A wire bow holds luggage down on a carrier. It hinges on a 6 mm cross pin at the front and lifts 70 degrees. We need the spring that pulls its left side shut.

Zero is the pin's axis at the carrier's middle; x aft, z up, y to the left. The bow's left arm is 5 mm wire running aft at y = 71.5, z = 5.8. Its eye round the pin begins at y = 69. The space along the pin from the middle to that eye is free. A fixed 6 mm cross rod lies at x = 36, z = 0.3. A second spring serves the right arm.

The bow's far end is 238 mm from the pin, and lifting it should add no more than 25 N there with both springs at work. Rain, no greasing. 200 a year.

The pin is already there, so a torsion spring wound round it needs no further support. I take 3 mm stainless 301 wire, which needs no coating that would chip at the contacts.

One leg reaches aft under the fixed rod. The other lies over the bow's arm and ends in a sideways hook, so it presses the arm down. Lifting the bow winds the coil tighter.

The mean diameter is 11 mm, so the inside is 8 mm. That leaves room round the 6 mm pin for the coil to shrink as it winds. With 12.6 turns the rate is about 29 N mm per degree. Lifting by 70 degrees adds 2.0 N m per spring, or 17 N at the bow's end for both together.

The part is drawn free, before it is fitted. Wound to the shape that it takes on the shut bow, it would press the bow with 0 N, so the hook's leg stands 25 degrees lower. At fitting, it is lifted by that much and laid over the arm. That gives 0.73 N m per spring, or 6 N for both at the end of the shut bow. Fully lifted, the bow then takes 95 degrees x 29 N mm x 2 / 238 mm = 23 N, still under the 25 N allowed.

The turns are pitched at 5.15 mm. They don't rub on each other, and the coil fills the pin from the middle to the eye, which keeps the bow centred.

The part in build123d (millimetres):

```python
"""Left clamp spring, free. Here y runs to the right, so the spring lies at negative y."""

import math
from build123d import *

sin = lambda a: math.sin(math.radians(a))
cos = lambda a: math.cos(math.radians(a))
RAIL_D = 10
RAIL_Z = 348
ROD_D = 6
ROD_X = (-150, -50, 40)
ROD_Z = RAIL_Z - (RAIL_D + ROD_D) / 2
CLAMP_X = -186
CLAMP_WIRE = 5
EYE_R = 5.8
CLAMP_Z = ROD_Z + (ROD_D + CLAMP_WIRE) / 2 - EYE_R
SPRING_WIRE = 3
SPRING_R = 5.5
SPRING_PITCH = 5.15
SPRING_TURNS = 12
SPRING_Y = 1.7
SPRING_PRELOAD = 25  # degrees that the spring is wound by when the bow is shut


def polar(r, angle, centre=(0, 0)):
    return centre[0] + r * cos(angle), centre[1] + r * sin(angle)


def round_section(path, d, wall=0):
    with BuildSketch(Plane(path @ 0, z_dir=path % 0)) as sketch:
        Circle(d / 2)
        if wall:
            Circle(d / 2 - wall, mode=Mode.SUBTRACT)
    return sketch.sketch


def tangent_to_coil(x, z, way):
    """Slope and length of a leg that leaves the coil's top (way 1) or bottom (-1) for a point behind it."""
    far = math.hypot(x, z)
    return math.degrees(math.atan2(z, x) - way * math.asin(SPRING_R / far)), math.sqrt(far**2 - SPRING_R**2)


FIXED_SLOPE, FIXED_LEG = tangent_to_coil(ROD_X[0] - CLAMP_X, ROD_Z - CLAMP_Z, 1)
FIXED_SLOPE -= math.degrees((ROD_D + SPRING_WIRE) / 2 / FIXED_LEG)  # under the first cross rod
HOOK_SLOPE, HOOK_LEG = tangent_to_coil(26, EYE_R + (CLAMP_WIRE + SPRING_WIRE) / 2, -1)  # over the bow
HOOK_SLOPE -= SPRING_PRELOAD  # free, the leg stands lower
SPRING_WRAP = 360 * SPRING_TURNS + 180 + HOOK_SLOPE - FIXED_SLOPE
SPRING_END_Y, SPRING_OVER, HOOK_R, HOOK_L = SPRING_Y + SPRING_PITCH * SPRING_WRAP / 360, 7, 4.5, 3.2
COIL_IN, COIL_OUT = polar(SPRING_R, FIXED_SLOPE + 90), polar(SPRING_R, HOOK_SLOPE - 90)
FIXED_TIP, HOOK_TIP = polar(FIXED_LEG + SPRING_OVER, FIXED_SLOPE, COIL_IN), polar(HOOK_LEG, HOOK_SLOPE, COIL_OUT)
side = -1

spot = lambda p, y: Vector(p[0], side * y, p[1])
count = round(SPRING_WRAP / 30)
coil = [spot(polar(SPRING_R, FIXED_SLOPE + 90 + SPRING_WRAP * k / count), SPRING_Y + (SPRING_END_Y - SPRING_Y) * k / count) for k in range(count + 1)]
with BuildLine() as path:
    first = Line(spot(FIXED_TIP, SPRING_Y), coil[0])
    FilletPolyline(coil[-1], spot(HOOK_TIP, SPRING_END_Y), spot(HOOK_TIP, SPRING_END_Y + HOOK_R + HOOK_L), radius=HOOK_R)
    Spline(*coil, tangents=(first % 1, spot(polar(1, HOOK_SLOPE), 0)), tangent_scalars=(1, 1))
with BuildPart() as spring:
    sweep(round_section(first, SPRING_WIRE), path.wire(), is_frenet=True)

result = spring.part
```
